Each of two riders on a field machine has a bought pan seat that must shift 90 mm rearward for long legs, and this piece joins that seat to the frame. With the seat's centre in its forward position as datum, the seat has four M8 threads at 90 mm fore and aft and 80 mm to each side, and a switch lead that drops out 140 mm ahead; a 60 mm wide steel cross tube runs underneath with its centre 45 mm behind the datum, and ends 80 mm outboard of it. The rider weighs 850 N and may lean back until the rear pair of threads carries it all. Hands reach the edges, the weather is wet, and 80 pieces are wanted each year.

The seat must slide, so the bolts move in slots and the piece stays fixed to the cross tube. A flat 6 mm S235 plate, 310 x 200 mm, does this with laser cutting alone.

The four slots are 9 mm wide and 99 mm long, which gives the M8 bolts their 90 mm. The tube lies between the front and rear pairs, and the slots end 10.5 mm short of it on either side, so the bolt heads underneath never meet it.

With the seat right back, the rear bolts stand 105 mm behind the tube's edge. The tube ends 20 mm short of the plate's outer edge, so all 850 N there gives 89 N m on a 180 x 6 mm section, or 83 MPa.

A 20 mm wide notch, open at the front edge, lets the switch lead travel with the seat. The four outer corners have a 15 mm radius, and the cut edges round both faces are broken 0.3 mm by brushing because fingers find them when the seat is adjusted. The brushes don't break upright edges, and square corners at the notch's mouth would leave two sharp ones there, so the laser's outline rounds both to a 5 mm radius.

The part in FreeCAD (millimetres):

```python
"""Seat plate."""

import FreeCAD as App
import Part
from FreeCAD import Vector

SIDES = (-1, 1)  # right, left
EDGE_BREAK = 0.3
SEAT_BOLTS = [(a * 90, b * 80) for a in SIDES for b in SIDES]
SEAT_SLIDE = 90
SEAT_SWITCH_X = 140
CLEAR = {3: 3.4, 4: 4.5, 5: 5.5, 6: 6.6, 8: 9, 10: 11, 12: 13.5, 14: 15.5}  # ISO 273 medium


def slides(centres, travel, width):
    """Slots in which what stands at the centres can move from travel[0] to travel[1]."""
    tools = []
    r = width / 2
    for x, y in centres:
        x0, x1 = x + travel[0], x + travel[1]
        wire = Part.Wire([
            Part.LineSegment(Vector(x0, y - r, -10), Vector(x1, y - r, -10)).toShape(),
            Part.Arc(Vector(x1, y - r, -10), Vector(x1 + r, y, -10), Vector(x1, y + r, -10)).toShape(),
            Part.LineSegment(Vector(x1, y + r, -10), Vector(x0, y + r, -10)).toShape(),
            Part.Arc(Vector(x0, y + r, -10), Vector(x0 - r, y, -10), Vector(x0, y - r, -10)).toShape(),
        ])
        tools.append(Part.Face(wire).extrude(Vector(0, 0, 20)))
    return tools


def seat_plate_as_cut():
    plate = Part.makeBox(220 + SEAT_SLIDE, 200, 6, Vector(-110 - SEAT_SLIDE, -100, -6))
    plate = plate.makeFillet(15, [e for e in plate.Edges if abs(e.CenterOfMass.z + 3) < 0.01])
    for tool in slides(SEAT_BOLTS, (-SEAT_SLIDE, 0), CLEAR[8]):
        plate = plate.cut(tool)
    for tool in slides([(SEAT_SWITCH_X, 0)], (-SEAT_SLIDE, 0), 20):  # for the seat switch's lead
        plate = plate.cut(tool)
    mouth = [
        e for e in plate.Edges
        if abs(e.CenterOfMass.x - 110) < 0.01
        and abs(abs(e.CenterOfMass.y) - 10) < 0.01
        and abs(e.CenterOfMass.z + 3) < 0.01
    ]
    return plate.makeFillet(5, mouth)  # the corners at that notch's mouth, which fingers meet


sheet = seat_plate_as_cut()
rim = [e for e in sheet.Edges if abs(e.CenterOfMass.z + 3) > 2.99]

result = sheet.makeChamfer(EDGE_BREAK, rim)
Part.show(result)
```
